The collar is the part of a quadcopter's round body just above its guard plate. It houses the flight controller and spaces a deck above it. Datum: body axis and guard's top face.

Four M3 tie rods run through it on a 35 mm radius, at 45° to the arms, and clamp it with about 250 N each. A tenon from each of the four arms stands up through the guard, 42 mm out: 5 mm long radially, 3 mm wide, 6 mm high. They should stop the collar turning.

The controller board is 40 mm square, its corners towards the rods, and its plugs reach 20.1 mm high. A receiver hangs 7 mm below the deck, and leads must bend between the two. Over the rear arm, a USB-C socket on the board's edge is centred at 15.2 mm; its cable's plug is 12.35 x 6.5 mm. The body is 78 mm across. Ten a year.

A printed PETG ring suits ten a year. Its wall is 1.6 mm, with an 8 mm wide boss round each rod. The boss has about 42 mm² at its foot, where the hole is bevelled, so 250 N presses it with 6 MPa. The bosses reach in to 31 mm radius and clear the board's corners.

Height follows from the contents: 20.1 mm of plugs and 7 mm of receiver leave 4.9 mm for the leads in a 32 mm collar.

The tenons stand outside the 39 mm wall, so four lugs reach out to 46.5 mm. They are 11 mm wide and 10 mm high. Each has a pocket of 6 x 3.6 mm, 6.6 mm deep, with a bevelled mouth that finds the tenon as the collar comes down.

The USB window at the back is 14 x 8 mm, which passes the plug with at least 0.75 mm to spare on each side. It starts above the lug there. The collar prints upright, and only pockets and window need bridging.

The part in build123d (millimetres):

```python
"""Collar."""

from math import cos, radians, sin
from build123d import *

ARMS = 4
PLAY = 0.5  # a rod's hole is so much wider than the rod, and a tenon's pocket so much longer at each end
M3 = 3
M3_PRINTED = M3 + PLAY
BOSS_D = 8
LEAD_IN = 0.4
ARM_T = 3
TENON_AT, TENON_L, TENON_H = 42, 5, 6  # keys guard and collar to the arm
BODY_R = 39
WALL = 1.6
BORE_R = BODY_R - WALL
ROD_R = 35
COLLAR_H, LUG_END, LUG_W, LUG_H = 32, 46.5, 11, 10
SLIP = 0.3
FC_T = 1.6
MOUNT_H = 12
FC_TOP = MOUNT_H + FC_T
USB = (9, 7.4, 3.2)
USB_WINDOW = (14, 8)
USB_Z = FC_TOP + USB[2] / 2
UP = (Align.CENTER, Align.CENTER, Align.MIN)
DOWN = (Align.CENTER, Align.CENTER, Align.MAX)


def polar(radius, angle):
    return radius * cos(radians(angle)), radius * sin(radians(angle))


def rod_places():
    return PolarLocations(ROD_R, ARMS, start_angle=45)


def radial(angle, radius, height):
    """A plane that faces away from the body's axis."""
    return Plane((*polar(radius, angle), height), x_dir=(*polar(1, angle + 90), 0), z_dir=(*polar(1, angle), 0))


def lead_in(d, facing=1):
    """Chamfers the mouth of a hole at each current location; the mouth faces up (1) or down (-1)."""
    Cone(d / 2, d / 2 + LEAD_IN, LEAD_IN, rotation=(90 - 90 * facing, 0, 0), align=DOWN, mode=Mode.SUBTRACT)


def body_section(boss_w=BOSS_D):
    """The body's wall with a boss for each tie rod."""
    with BuildSketch() as section:
        Circle(BODY_R)
        Circle(BORE_R, mode=Mode.SUBTRACT)
        with PolarLocations(ROD_R + boss_w / 2, ARMS, start_angle=45):
            SlotCenterToCenter(boss_w, boss_w)
        Circle(BODY_R, mode=Mode.INTERSECT)
        with rod_places():
            Circle(M3_PRINTED / 2, mode=Mode.SUBTRACT)
    return section.sketch


section = body_section()
with BuildPart() as collar:
    extrude(section, amount=COLLAR_H)
    with BuildSketch():
        with PolarLocations((BORE_R + LUG_END) / 2, ARMS):
            RectangleRounded(LUG_END - BORE_R, LUG_W, 1)
    extrude(amount=LUG_H)
    # Pockets for the arms' tenons, with a lead-in
    with PolarLocations(TENON_AT, ARMS):
        Box(TENON_L + 2 * PLAY, ARM_T + 2 * SLIP, TENON_H + 2 * SLIP, align=UP, mode=Mode.SUBTRACT)
    chamfer([e for w in collar.faces().sort_by(Axis.Z)[0].inner_wires() if len(w.edges()) == 4 for e in w.edges()], LEAD_IN)
    with rod_places():
        lead_in(M3_PRINTED, -1)
    # Window for the flight controller's USB plug, at the back
    with BuildSketch(radial(90, BODY_R, USB_Z)):
        RectangleRounded(*USB_WINDOW, 2)
    extrude(amount=-2 * WALL, mode=Mode.SUBTRACT)

result = collar.part
```
